A 7 mm cable loop hangs behind the turning head of a rover and must be carried over the back of the right rear tyre. Please design its support. Zero is the middle of the wheel axis for x (right is minus) and z; y = 0 is the back of a 2 mm cover on the axle beam.

- Mounting: the beam's rear face at y = -2, out to x = -92 and up to z = 60, with M3 threads at x = -77, z = 33 and 53. The cover ends at x = -72, and that end must be held down.
- Tyre: radius 65, from x = -94.5 outward, its axis at y = -60.
- The axle rocks 15° each way about x = 0, z = 40. The head does not rock. It sweeps round a vertical axis at x = 0, y = -90: above z = 88 within 105 mm of it, and above z = 120 from 130 to 150 mm, sloping between.
- Knock in reversing: 300 N forward at x = -117, z = 86.
- Damp and dust. 20 a year.

The support has to rise outward and lean back at once, out of the head's sweep. That skewed shape suits nylon powder printing, which needs no tool for 20 a year.

The ramp is 4.8 mm thick, which makes 6 mm across its upright front face. Its front edge climbs from z = 66 at x = -62 to z = 92 at x = -105 and moves 16 mm back on the way. At full rock that tip reaches about z = 117, below the head's 120.

Left sharp, the upper front edge would be a 53° wedge that can chafe the loop as the head turns. The upper edges on all four sides, and the short upright ones at the corners, are therefore rounded to 1.5 mm. The lower edges stay sharp, as the loop lies on top. The sizes above are to the corners before rounding, which only adds to the head's room.

The foot is 28 x 33 mm and stands 8 mm proud of the cover. A 2 mm step lets it sit on the beam and hold the cover's end down as well. A solid gusset joins foot and ramp, with a 2.2 mm rib along the rear edge (4 mm measured along the ramp's slanting ends).

The rearmost corner is cut flat at y = 34, so a pipe meets a face and not a point. The cut leaves a short, blunt upper edge of 115° and, at its outer end, a short upright one of 56°. Both are filed round before the ramp is fitted. The knock tips the foot over its upper outer corner, and the two screws hold it down. The gusset's strength is to be tested. The two screws are reached through 6.5 mm bores.

The part in FreeCAD (millimetres):

```python
"""Cable ramp. Carries the head's loop over the back of the tyre. Its foot stands on the rear beam, and holds down the cover's end at y = 0."""

import FreeCAD as App
import Part
from FreeCAD import Vector

BRIDGE_HALF = 92  # to the beam's outer end
CLEARANCE = {2.5: 2.9, 3: 3.4, 4: 4.5}
BEAM_TOP = 60
COVER_T = 2
COVER_SCREWS = [(s * 77, z) for s in (-1, 1) for z in (33, 53)]  # the right pair holds the ramp
COVER_END = -72  # under the ramp's foot
RAMP_ROOT = (-62, 0, 66)  # of its front edge
RAMP_TIP = (-105, 16, 92)  # it leans back, out of the head's sweep at full rock
RAMP_RUN = (-16, 22)  # x, y from its front edge to its rear edge
RAMP_T = 6
RAMP_NOSE = 34  # its rear corner ends here in a broad face, which meets a pipe first
RAMP_FOOT = ((-BRIDGE_HALF, -64), 8, (27, BEAM_TOP))  # x, thickness, z
UP = Vector(0, 0, 1)
BACK = Vector(0, 1, 0)


def hole(x, z, d, depth):
    """A bore that ends at the given depth below the nose."""
    return Part.makeCylinder(d / 2, depth, Vector(x, RAMP_NOSE - depth, z), BACK)


def block(x, y, z):
    return Part.makeBox(x[1] - x[0], y[1] - y[0], z[1] - z[0], Vector(x[0], y[0], z[0]))


def polygon(points):
    return Part.makePolygon(points + points[:1])


(span, thick, (low, high)), rib, root, run = RAMP_FOOT, 4, Vector(*RAMP_ROOT), Vector(*RAMP_RUN, 0)
edge = Vector(*RAMP_TIP) - root
length = edge.Length
along_edge = edge / length
down = UP.cross(edge).cross(edge).normalize()  # through the ramp, square to its front edge


def outline(points):
    """A face through (u, v) corners, along the front edge and down from it."""
    return Part.Face(polygon([root + along_edge * u + down * v for u, v in points]))


ramp = outline([(0, 0), (length, 0), (length, RAMP_T), (0, RAMP_T)]).extrude(run)
normal = edge.cross(run).normalize()  # down from the upper face
depth = RAMP_T * down.dot(normal)
upper_and_upright = [e for e in ramp.Edges if (e.CenterOfMass - root).dot(normal) < 0.75 * depth]
ramp = ramp.makeFillet(1.5, upper_and_upright)  # spares the loop, which moves over them

web = [(2, RAMP_T / 2), (length - 2, RAMP_T / 2), (length - 2, 1.8 * RAMP_T), (2, 2.5 * RAMP_T)]
web = outline(web).translated(run).extrude(run * (-rib / run.Length))

foot = block(span, (-COVER_T, thick), (low, high))
corners = [e for e in foot.Edges if e.BoundBox.YLength > thick]
foot = foot.makeFillet(3, corners)
foot = foot.cut(block((COVER_END - 0.3, span[1]), (-COVER_T, 0), (low, high)))

heel = [(span[1] - 1, 1, high - 1), (span[0] + 1, 1, high - 1), (span[0] + 1, 1, low + 3), (span[1] - 1, 1, low + 3)]
heel = [Vector(*p) for p in heel]
bed = [root + down * (RAMP_T / 2) + edge * along + run * back for along, back in ((0.05, 0.1), (0.95, 0.1), (0.95, 0.9), (0.05, 0.9))]
gusset = Part.makeLoft([polygon(heel), polygon(bed)], True)  # the gusset that bears a knock in reversing

ramp = ramp.fuse(web).removeSplitter()
ramp = ramp.fuse(foot).fuse(gusset).removeSplitter()
ramp = ramp.cut(block((-150, -50), (RAMP_NOSE, RAMP_NOSE + 20), (0, 150)))  # the short upper and outer upright edges that this leaves are filed round
for x, z in COVER_SCREWS[:2]:
    ramp = ramp.cut(hole(x, z, CLEARANCE[3], RAMP_NOSE + COVER_T))
    ramp = ramp.cut(hole(x, z, 6.5, RAMP_NOSE - thick))

result = ramp
Part.show(result)
```
